This is the lower of two plates, 66 mm apart, that hold the six radial arm tubes of a crop drone. Datum: the body's vertical axis, x along one arm, y to the tail; mm.

- Tube clamps, 77 wide, every 60° from x at radius 171 and 223; two M4 bolts each, 68 apart across the arm.
- Battery tray on top: M4 screws from above at (±120, ±16), with no spanner below.
- Bus box below, 187 x 71, centred and open upward; M3 at (±101, ±31).
- Battery straps, 25 wide, pass at y ±57 out to x ±135.
- Grommets for 16 x 30 slots: radius 147 on each arm, long side across it; also at (0 and ±36, 148), long side along y.
- Grommets for 12 holes: (±100, -114), (-36, -115), (34, -115).
- M6 screw tips at (±125, ±108) and (±125, ±157).
- Room inside the body: 228 from the axis between arms, 245 along them.
- Each arm pushes or pulls 2 kN in the plate's plane.
- 50 a year.

Arm lift reaches this plate as push and pull in its own plane, so a thin flat sheet is enough. I take 2 mm 7075-T6. Across the outer clamp's bolts a lobe 82 wide keeps 73 x 2 = 146 mm², and 2 kN gives 14 MPa. The narrowest strip lies between a corner of the middle window and a flat: 45 x 2 = 90 mm². With all six arms pulling it carries 2 kN too, which is 22 MPa. That pull runs about 10 mm off the strip's middle, and bending adds 2,000 x 10 / 675 = 30 MPa. 7075-T6 yields near 480 MPa, so 52 is well within it.

The outline is a hexagon, 208 to its flats between the arms, with a lobe to 231 under each clamp pair. One window in the middle serves both the bus box and the straps: 277 x 176, narrowed to 190 in the middle, where the tray's screws need metal. A 32 mm square window lies under each tube.

At 50 a year the laser cuts all this without tooling. The tray's four holes are for self-clinching nuts, so its screws go in from above. The nuts are of hardened stainless steel, as common ones are too soft to clinch in 7075-T6. These 5.4 mm holes need a closer size than our beam holds and are drilled in a jig. The holes over the M6 tips are 7 mm, so the tips stand free. The plate is anodised.

CAD program (build123d, mm):

```python
"""Lower deck."""

from build123d import *

ARM_ANGLES = [240, 180, 120, 60, 0, 300]  # rotors 1 to 6, clockwise from the nose (-y)
M3_CLEAR, M4_CLEAR, M6_CLEAR = 3.4, 4.5, 6.6
CLAMP_AT = (171, 223)
CLAMP_BOLTS = 68
DECK_T, DECK_FLAT, DECK_LOBE, DECK_LOBE_W = 2, 208, 231, 82
DECK_WINDOW = 32
POWER_WAY = 147
FRONT_WAYS = [(-36, -115), (34, -115)]
SIDE_WAY = (100, -114)
COMPASS_WAY = (-100, -114)
GROMMET_HOLE = (12, 12)
GROMMET_SLOT = (16, 30)
CLINCH_HOLE = {4: 5.4, 5: 6.4}
PACK_W = 85
PACK_PITCH = 91
TRAY_W = 2 * PACK_PITCH + PACK_W
TRAY_SCREWS = [(x, y) for x in (-120, 120) for y in (-16, 16)]
STRAP_W = 25
STRAP_Y = 57
JACK_X = (-36, 0, 36)
JACK_Y = 150
BOX_L = 187
BOX_EARS = [(x, y) for x in (-101, 101) for y in (-31, 31)]
MOUNT_X = 125
MOUNT_POST_Y = (108, 157)
BELLY_POSTS = [(a * MOUNT_X, b * y) for a in (-1, 1) for b in (-1, 1) for y in MOUNT_POST_Y]
THROUGH_WAYS = [*FRONT_WAYS, SIDE_WAY, COMPASS_WAY]
POWER_WAYS = [Rot(0, 0, angle) * Pos(POWER_WAY, 0) for angle in ARM_ANGLES] + [Pos(x, JACK_Y - 2) for x in JACK_X]


def deck_outline():
    """What both decks share: six lobes, the clamp bolts, a window at each arm tube (under it in this deck) and the round cable ways."""
    with BuildSketch() as deck:
        RegularPolygon(DECK_FLAT, 6, major_radius=False)
        Circle(DECK_LOBE, mode=Mode.INTERSECT)
        with PolarLocations(DECK_LOBE / 2, 6):
            Rectangle(DECK_LOBE, DECK_LOBE_W)
        fillet(deck.vertices(), 5)
        with PolarLocations(0, 6), Locations(*[(x, y * CLAMP_BOLTS / 2) for x in CLAMP_AT for y in (-1, 1)]):
            Circle(M4_CLEAR / 2, mode=Mode.SUBTRACT)
        with PolarLocations(sum(CLAMP_AT) / 2, 6):
            RectangleRounded(DECK_WINDOW, DECK_WINDOW, 8, mode=Mode.SUBTRACT)
        with Locations(*THROUGH_WAYS):
            Circle(GROMMET_HOLE[0] / 2, mode=Mode.SUBTRACT)
    return deck.sketch


def deck_window():
    """The straps pass its corners, and the bus box opens upward through its middle."""
    with BuildSketch() as window:
        Rectangle(BOX_L + 3, 2 * STRAP_Y)
        with GridLocations(0, 2 * STRAP_Y + 12, 1, 2):
            Rectangle(TRAY_W + 10, 2 * STRAP_W)
        fillet(window.vertices(), 4)
    return window.sketch


with BuildPart() as deck:
    with BuildSketch():
        add(deck_outline())
        add(deck_window(), mode=Mode.SUBTRACT)
        with Locations(*POWER_WAYS):
            SlotOverall(*GROMMET_SLOT[::-1], rotation=90, mode=Mode.SUBTRACT)
        with Locations(*BELLY_POSTS):
            Circle(M6_CLEAR / 2 + 0.2, mode=Mode.SUBTRACT)  # room for the tips of the post screws
        with Locations(*TRAY_SCREWS):
            Circle(CLINCH_HOLE[4] / 2, mode=Mode.SUBTRACT)
        with Locations(*BOX_EARS):
            Circle(M3_CLEAR / 2, mode=Mode.SUBTRACT)
    extrude(amount=DECK_T)

result = deck.part
```
